In an electric gripper, one gear on the motor's shaft drives two opposed racks, which open and close the jaws. Heights count forward from the wall that the motor is screwed to.

- Racks: module 0.8, 20° pressure angle, pitch lines 8.8 mm on either side of the shaft, teeth from 4 to 9 mm.
- Shaft: 4 mm, ending at 7 mm, with a flat 0.5 mm deep from -1 mm to its end. The wall's hole round it is 12 mm wide and free down to -3 mm.
- The motor's screw heads stand 2.5 mm high on a 17 mm circle and leave 12.5 mm free between them.
- A fixed web lies at 10 mm.
- Torque 0.25 N m at up to 90 rpm; each stroke is 13 mm of jaw travel, in both directions.
- The jaws should have little play. Lightly greased, enclosed.
- The gear must come off for a change of motor.

A year's need is 300.

The racks' spacing settles the size: 17.6 mm between pitch lines at module 0.8 makes 22 teeth. A 13 mm stroke is then 13 / 8.8 rad, or 85°, so the gear never makes a full turn.

At 0.25 N m each rack takes 14 N. On a face 5 mm wide that is about 14 / (5 × 0.8 × 0.33) = 11 MPa at the tooth's root. C45 needs no hardening for this. The blank is turned and the teeth are hobbed, thinned by 0.06 mm so that they run freely without much play at the jaws.

The teeth face the racks over their full width. Behind them a hub, 9.5 mm wide and 5 mm long, reaches back between the motor's screw heads with 1.5 mm to spare. An M2 set screw in the hub bears on the shaft's flat, so the gear can't slip round and still comes off with one key.

The model, in build123d:

```python
"""Pinion. z runs forward from the rear face of the teeth, which lies at a height of 4 mm from the motor's wall."""

import math
from collections import namedtuple
from build123d import *

DOWN = Vector(0, 0, -1)
RIGHT = Vector(0, 1, 0)
BACK = Vector(1, 0, 0)


def plane(point, way):
    """The plane at a point that looks along a way."""
    return Plane(Vector(point), x_dir=RIGHT if abs(way.X) == 1 else BACK - way * way.X, z_dir=way)


def rod(point, way, d, length):
    return Solid.make_cylinder(d / 2, length, plane(point, way))


def shape(on, points, r=0):
    """A polygon on a plane, with round corners."""
    with BuildSketch(on) as outline:
        Polygon(*points, align=None)
        if r:
            fillet(outline.vertices(), r)
    return outline.sketch.face()


def prism(outline, way, length):
    return Solid.extrude(outline, way * length)


def turned(profile, on=Plane.XY, sweep=360):
    """A solid of revolution about a plane's normal, from (diameter, height) corners."""
    points = [on.from_local_coords((d / 2, 0, h)) for d, h in profile]
    return Solid.revolve(Face(Wire.make_polygon(points)), sweep, Axis(on.origin, on.z_dir))


PITCH = {2: 0.4, 2.5: 0.45, 3: 0.5, 4: 0.7, 5: 0.8, 6: 1, 8: 1.25, 10: 1.5}
LEAD_IN, REAMED = 0.5, 0.2
Cut = namedtuple("Cut", "kind name way where d depth extra pitch", defaults=[None])


def tapped(name, way, points, m, depth, through=False, pitch=None):
    """Threads, coarse unless a pitch is given; a blind one is drilled three pitches deeper."""
    pitch = pitch or PITCH[m]
    return Cut("tap", name, way, points, m, depth, 0 if through else 3 * pitch, pitch)


def tap_drill(m, pitch):
    return round(m - pitch + 0.001, 2 if m < 3 else 1)


def cutters(cuts):
    """The solids that a list of machined features takes away."""
    out = []
    for kind, _, way, where, d, depth, extra, pitch in cuts:
        if kind == "face":
            out.append(prism(where, way, depth))
            continue
        if kind == "edge":
            out.append(turned([(d - 2 * depth - 2, 1), (d + 2, -depth - 1), (d + 2, 1)], where[0], extra))
            continue
        if kind == "seat":
            profile = [(d + 2 * LEAD_IN, 0), (d, -LEAD_IN), (d, -depth)]
        elif kind == "cone":
            profile = [(extra, 0), (d, (d - extra) / 2), (d, -depth)]
        elif kind == "ream":
            profile = [(d, 0), (d, -depth), (d - REAMED, -depth), (d - REAMED, -depth - 1)]
        elif kind == "tap" and extra:
            profile = [(d, 0), (d, -depth), (tap_drill(d, pitch), -depth), (tap_drill(d, pitch), -depth - extra)]
        else:
            profile = [(d, extra if kind == "bore" else 0), (d, -depth)]
        out += [turned([(0, profile[0][1]), *profile, (0, profile[-1][1])], plane(p, way)) for p in where]
    return out


def machine(cuts):
    """Takes the features off the part that is being built: faces and pockets first, then the holes."""
    for kinds in (("face",), ("bore",), ("seat", "edge"), ("sink",), ("drill", "ream", "cone", "tap")):
        if solids := cutters([cut for cut in cuts if cut.kind in kinds]):
            add(solids, mode=Mode.SUBTRACT)


MODULE = 0.8
PINION_TEETH = 22
PINION_X = (-45, -40)
PINION_R = MODULE * PINION_TEETH / 2
PINION_HUB, PINION_HUB_D, BACKLASH = 5, 9.5, 0.06
PINION_CUTS = [tapped("set screw", BACK, [Vector(PINION_HUB_D / 2, 0, -PINION_HUB / 2)], 2, 4, through=True)]


def pinion_outline():
    """Involute teeth of 20 degrees; one points along +x."""
    pressure = math.radians(20)
    base, root, tip = PINION_R * math.cos(pressure), PINION_R - 1.25 * MODULE, PINION_R + MODULE
    roll = lambda r: math.tan(math.acos(min(base / r, 1))) - math.acos(min(base / r, 1))
    half = lambda r: (math.pi * MODULE / 2 - BACKLASH) / (2 * PINION_R) + roll(PINION_R) - roll(r)
    radii = (root, base, (base + PINION_R) / 2, PINION_R, (PINION_R + tip) / 2, tip)
    tooth = [(r, -half(r)) for r in radii] + [(r, half(r)) for r in reversed(radii)]
    return shape(Plane.XY, [(r * math.cos(w + 2 * math.pi * k / PINION_TEETH), r * math.sin(w + 2 * math.pi * k / PINION_TEETH)) for k in range(PINION_TEETH) for r, w in tooth])


with BuildPart() as pinion:
    extrude(pinion_outline(), amount=PINION_X[1] - PINION_X[0])
    add(rod((0, 0, 0), DOWN, PINION_HUB_D, PINION_HUB))
    Hole(2.01)
    machine(PINION_CUTS)

result = pinion.part
```
